Four of the wires in a barbecue's warming rack must also hang the rack on the windshield, so that it lifts off without tools. 120,000 a year.

All sizes are from the rear rail's axis. This rail and the front one, 74 mm forward and 18 mm lower, are 4 mm wires, and the tray hangs between them. The windshield's top edge is 22 mm higher and lies 7 to 8 mm behind; the sheet is 0.8 mm thick. Lower down, the rack leans against the windshield, 48 mm below that edge. The cooking grate passes underneath, so keep within 36 mm below the datum.

Rack and food together weigh about 10 N, acting some 40 mm in front of the edge. Food must not roll out, and no wire end may point up at the front. It's hot up there.

Making tray and hook from one wire saves a joint in the load path. The wire starts behind the windshield, turns over its edge, drops past the rear rail to a floor 32 mm below it, runs 74 mm forward, and rises to the front rail. There its end is turned over the rail by 70 degrees, out of the hand's way.

The hook's two legs are 7 mm apart on the wire's axis, which leaves 4.5 mm for a 0.8 mm sheet: easy to find with a glove. Its tail reaches about 6 mm below the edge, so a short lift frees the rack.

The hook is pulled forward by 10 x 40 / 48 = 8 N. The bending grows down to where the rack leans on the windshield, and reaches 10 x 40 = 400 N mm there. Even if one hook takes everything, that is 260 MPa in 2.5 mm wire, and S355 yields at 355 MPa.

It is welded to both rails and chromed with them.

The model, in CadQuery:

```python
"""Rack hook. The origin lies on the axis of its upright leg, level with the rear rail's axis and 3.2 mm behind it; y points to the back, z up along the leg."""

from math import cos, radians, sin, sqrt
import cadquery as cq

SHEET = 0.8
BOWL_Y = 162
SHIELD_TOP = 865
SHIELD_Y = BOWL_Y - SHEET
SET_DOWN = 0.04
RACK_WIRE_D = 2.5
RACK_RAIL_D = 4
RACK_Y, RACK_Z = SHIELD_Y - 2 * SHEET - RACK_WIRE_D / 2, 843
RACK_BACK, RACK_DEPTH, RACK_FRONT, RACK_R = 32, 74, 18, 6  # its floor has no fall of its own, so that the cooking grate passes under it
RACK_LEAN = 2.3  # it hangs forward in its hooks, with its heel against the windshield
RACK_HOOK_R = 3.5
RACK_HOOK_L = 8
RACK_OFFSET = (RACK_WIRE_D + RACK_RAIL_D) / 2 - SET_DOWN
CURL, CURL_TAIL = 70, 1  # the wires' ends are turned over the rails

RACK = (
    cq.Location((0, RACK_Y, RACK_Z + RACK_R - RACK_BACK))
    * cq.Location((0, 0, 0), (1, 0, 0), RACK_LEAN)
    * cq.Location((0, 0, RACK_BACK - RACK_R))
)
HOOK_SEAT = cq.Vector(*(RACK.inverse * cq.Location((0, SHIELD_Y, SHIELD_TOP))).toTuple()[0])
HOOK_TOP = HOOK_SEAT.z - sqrt((RACK_HOOK_R - RACK_WIRE_D / 2) ** 2 - (HOOK_SEAT.y - RACK_HOOK_R) ** 2) + RACK_HOOK_R

RACK_HOOK_PATH = (
    cq.Workplane("YZ")
    .moveTo(2 * RACK_HOOK_R, HOOK_TOP - RACK_HOOK_L)
    .lineTo(2 * RACK_HOOK_R, HOOK_TOP - RACK_HOOK_R)
    .threePointArc((RACK_HOOK_R, HOOK_TOP), (0, HOOK_TOP - RACK_HOOK_R))
    .lineTo(0, RACK_R - RACK_BACK)
    .tangentArcPoint((-RACK_R, -RACK_R))
    .lineTo(RACK_R - RACK_DEPTH, -RACK_BACK)
    .tangentArcPoint((-RACK_R, RACK_R))
    .lineTo(-RACK_DEPTH, -RACK_FRONT)
    # The end of the upright wire, round the rail that lies in front of it
    .tangentArcPoint((-RACK_OFFSET * (1 - cos(radians(CURL))), RACK_OFFSET * sin(radians(CURL))))
    .polarLine(CURL_TAIL, 90 + CURL)
    .wire()
)

result = (
    cq.Workplane("XY", origin=(0, 2 * RACK_HOOK_R, HOOK_TOP - RACK_HOOK_L))
    .circle(RACK_WIRE_D / 2)
    .sweep(RACK_HOOK_PATH)
)
```
